Each tray of a delivery robot is carried from a column at its front edge, free on the other three sides. This part links tray and column; two a robot, 4,000 a year. x is sideways from the middle, y rearward from the robot's axis, z from the part's top, in mm.
- Two aluminium uprights: outer faces at x ±65, from y −135 to −95. M5 bolts pass through them sideways at y −125 and −105, z −18 and −46.
- The column's rear cover lies from y −83 to −80. The part passes through slits in it, and a closed-cell foam seal, 4 mm thick on the cover's rear face, grips the part all round. Liquid on this part must not run inside.
- The tray's plate rests on top, with M4 screws from below at x ±48, y −32 and 148.
- Loads: 10 kg at y 58, and 200 N from someone leaning on the rim at y 243.
- Boxes stand below, so the part should be shallow toward its free end.

The lean decides the section. At the rear bolts, the moment is 200 × 0.348 + 98 × 0.163 = 86 N·m. Two upright cheeks carry it best, joined by a flat top for the tray. That is a channel, cut from 3 mm steel and bent twice.

The cheeks slide over the uprights with 0.2 mm of play a side and are bolted through them, so nothing relies on friction in a slot. At the column they reach 56 mm below the part's top, and at the bolts they are 47 mm high. Less the bolt holes, about 1,650 mm³ of section modulus is left, and the stress is about 52 MPa. Toward the free end they taper to 20 mm, which leaves room for the boxes below.

The top ends at y −81, short of the cover's inside. Ahead of that, only the cheeks go on, 9 mm lower, so less of a spill on the top is led inward. What creeps along the cheeks is stopped by the foam seal on the cover; without it, liquid could follow them into the column.

White powder coating stands up to wiping.

The part in FreeCAD (millimetres):

```python
"""Tray bracket. A channel whose cheeks slide over the uprights and are bolted through them; z = 0 is its top, which ends short of the column's inside."""

import math
import FreeCAD as App
import Part
from FreeCAD import Vector

SIDES = (-1, 1)
CLEAR = {3: 3.4, 4: 4.5, 5: 5.5, 6: 6.6, 8: 9}  # ISO 273 medium
BACK_Y = -80
TRAY_Y = 58
TRAY_SCREWS = [(s * 48, y) for s in SIDES for y in (-90, 90)]
BRACKET_T, BRACKET_DEPTH, BRACKET_END, BRACKET_PLAY = 3, 56, 175, 0.2
UPRIGHT_X = 55
UPRIGHT_Y = -115
UPRIGHT_FRONT = UPRIGHT_Y - 20
UPRIGHT_SIDE = UPRIGHT_X + 10
BRACKET_BOLTS = [(UPRIGHT_Y + y, z) for y in (-10, 10) for z in (-18, -46)]  # y, z under the bracket's top


def outline(corners, origin, x_dir, y_dir):
    """A closed face through the corners, each rounded by its radius."""
    points = [origin + x_dir * c[0] + y_dir * c[1] for c in corners]
    bends = []
    for i, c in enumerate(corners):
        point = points[i]
        radius = c[2] if len(c) > 2 else 0
        if radius > 0:
            back = (points[i - 1] - point).normalize()
            ahead = (points[(i + 1) % len(points)] - point).normalize()
            half = back.getAngle(ahead) / 2
            reach = radius / math.tan(half)
            middle = point + (back + ahead).normalize() * (radius / math.sin(half) - radius)
            bends.append((point + back * reach, middle, point + ahead * reach))
        else:
            bends.append((point,))
    edges = []
    for i, bend in enumerate(bends):
        edges.append(Part.LineSegment(bends[i - 1][-1], bend[0]).toShape())
        if len(bend) == 3:
            edges.append(Part.Arc(*bend).toShape())
    return Part.Face(Part.Wire(edges))


AFT = Vector(0, 1, 0)
ACROSS = Vector(1, 0, 0)
UP = Vector(0, 0, 1)


def about(centre, spots):
    return [(centre[0] + x, centre[1] + y) for x, y in spots]


t, x = BRACKET_T, UPRIGHT_SIDE + BRACKET_PLAY
section = [(-x, -70), (-x, -t, t), (x, -t, t), (x, -70),
           (x + t, -70), (x + t, 0, 2 * t), (-x - t, 0, 2 * t), (-x - t, -70)]
channel = outline(section, Vector(0, -200, 0), ACROSS, UP).extrude(AFT * 400)
cheek = [(UPRIGHT_FRONT, -BRACKET_DEPTH, 4), (BACK_Y + 10, -BRACKET_DEPTH, 30), (BRACKET_END, -20, 4), (BRACKET_END, 1), (BACK_Y - 1, 1),
         (BACK_Y - 1, -9, 1.5), (UPRIGHT_FRONT, -9, 4)]
bracket = channel.common(outline(cheek, Vector(-80, 0, 0), AFT, UP).extrude(ACROSS * 160))

holes = [Part.makeCylinder(CLEAR[4] / 2, 5, Vector(hx, hy, -4)) for hx, hy in about((0, TRAY_Y), TRAY_SCREWS)]
holes += [Part.makeCylinder(CLEAR[5] / 2, 160, Vector(-80, y, z), ACROSS) for y, z in BRACKET_BOLTS]

result = bracket.cut(holes)
Part.show(result)
```
